- Pushed 3.4 mm it resets a relay; pulled 4.5 mm it trips it as a test.
- Datum: the case's front face, on the button's centreline; distances run backward.
- Guide: slot 7.9 mm wide, 2.35 mm deep, loaded from its open side. Heights count from its floor.
- Stops: case wall at 33.2 (push); cover edge at 2.0, above the slot (pull).
- Return plunger: face at 8.5, centre 4.85 high, behind a 2.3 mm wide gap; pushes back with up to 6 N.
- Flag posts, 2.6 to 8.3 high: one ends at 27.3 when ready; the other starts at 30.6 when tripped.
- Test spring: 2.2 mm across, 8.3 long, axis 1.15 high, starting at 14.3 on a case lug 1.5 mm long.
- A rocker fills the space from 27.8 back, over 2.2 mm below the centreline.
- 50,000 a year.

The button is a flat slide with two lugs, in PA6, which runs well against the case. The stem is 7.5 × 2 mm and ends at 29.8, so it meets the wall after 3.4 mm.

The front lug ends at 8.5 on the plunger. Its front face at 6.5 meets the cover after a 4.5 mm pull. It is 1.9 mm wide, to enter the gap, and 2 mm thick: 6 N at 2.65 mm above the stem gives 16 / 1.27 = 13 MPa. The rear lug, 27.8 to 29.8, works between the flag's posts and leaves 0.8 mm idle before it resets.

A window in the stem holds the test spring, and is long enough in front for the case's lug during a push. The lower rear corner is cut away from 24 mm, so the rocker stays clear at full push.

The head is 8.8 mm wide and stands 8 mm out. Its rear stays 0.8 mm off the case when pushed.

The part in build123d (millimetres):

```python
"""Reset button. Pushed, it resets; pulled, it trips the switch as a test. The light test spring can't throw it in far enough to reset.
The origin lies on the datum, at the stem's upper face, 2.2 above the slot's floor; y runs backward, x up out of the slot.
STEP_FACE, BUTTON_Z, RETURN_Y and TEST_AT are places in the whole relay."""

from build123d import *

DRAFT = 0.55
PLAY = 0.2
STEP_FACE = -84.3
BUTTON_Z = 37.55
STEM_W = 7.5
PUSH = 3.4
STEM_L = 29.8
LUG_T = 2
RETURN_Y = -74.8
PLUNGER_T = 1
TEST_AT = (35.7, -70, BUTTON_Z)
TEST_L = 8.3
TEST_D = 2.2
TEST_LUG = 1.5


def rect(u0, u1, v0, v1):
    return [(u0, v0), (u1, v0), (u1, v1), (u0, v1)]


def pad(axis, start, end, outline, taper=DRAFT, mode=Mode.ADD):
    """Sketches an outline across an axis and extrudes it from start to end, narrowing by the draft."""
    plane, way = {"x": (Plane.YZ, 1), "y": (Plane.XZ, -1), "z": (Plane.XY, 1)}[axis]
    plane, depth = plane.offset(way * start), way * (end - start)
    with BuildPart(mode=Mode.PRIVATE) as feature:
        with BuildSketch(plane):
            Polygon(*outline, align=None) if isinstance(outline, list) else add(outline)
        extrude(amount=depth)
        if taper:
            draft(feature.faces() - feature.faces().filter_by(plane), plane, taper if depth > 0 else -taper)
    add(feature.part, mode=mode)


def pocket(axis, start, end, outline, taper=DRAFT):
    pad(axis, start, end, outline, taper, Mode.SUBTRACT)


seat, test = RETURN_Y - PLUNGER_T - STEP_FACE, TEST_AT[1] - STEP_FACE
with BuildPart() as button:
    pad("x", 0, -4.2, [(-4.2, -4.4), (-4.2, 4.4), (-7.6, 4.4), (-8, 3.9), (-8, -3.9), (-7.6, -4.4)])
    with BuildSketch(mode=Mode.PRIVATE) as corners, Locations((-2.1, 0)):
        RectangleRounded(4.2, 8.8, 0.6)
    pad("y", -4, -9, corners.sketch, 0, Mode.INTERSECT)
    pocket("x", 0, -3.6, rect(-9, -7.7, -1.9, 1.9))
    pad("x", 0, -2, rect(-4.4, STEM_L, -STEM_W / 2, STEM_W / 2), 0)
    # Room for the rocker, window of the test spring, and lugs for the plunger and the flag
    pocket("x", 0, -2, rect(24, STEM_L, -STEM_W, -1.7), 0)
    pocket("x", 0, -2, rect(test - TEST_LUG - PUSH - PLAY, test + TEST_L, -TEST_D / 2 - PLAY, TEST_D / 2 + PLAY), 0)
    for y in (seat, STEM_L):
        pad("x", 0, 4.9, rect(y - LUG_T, y, -0.95, 0.95))
    chamfer(button.edges().group_by(Axis.X)[-1], 0.5)

result = button.part
```
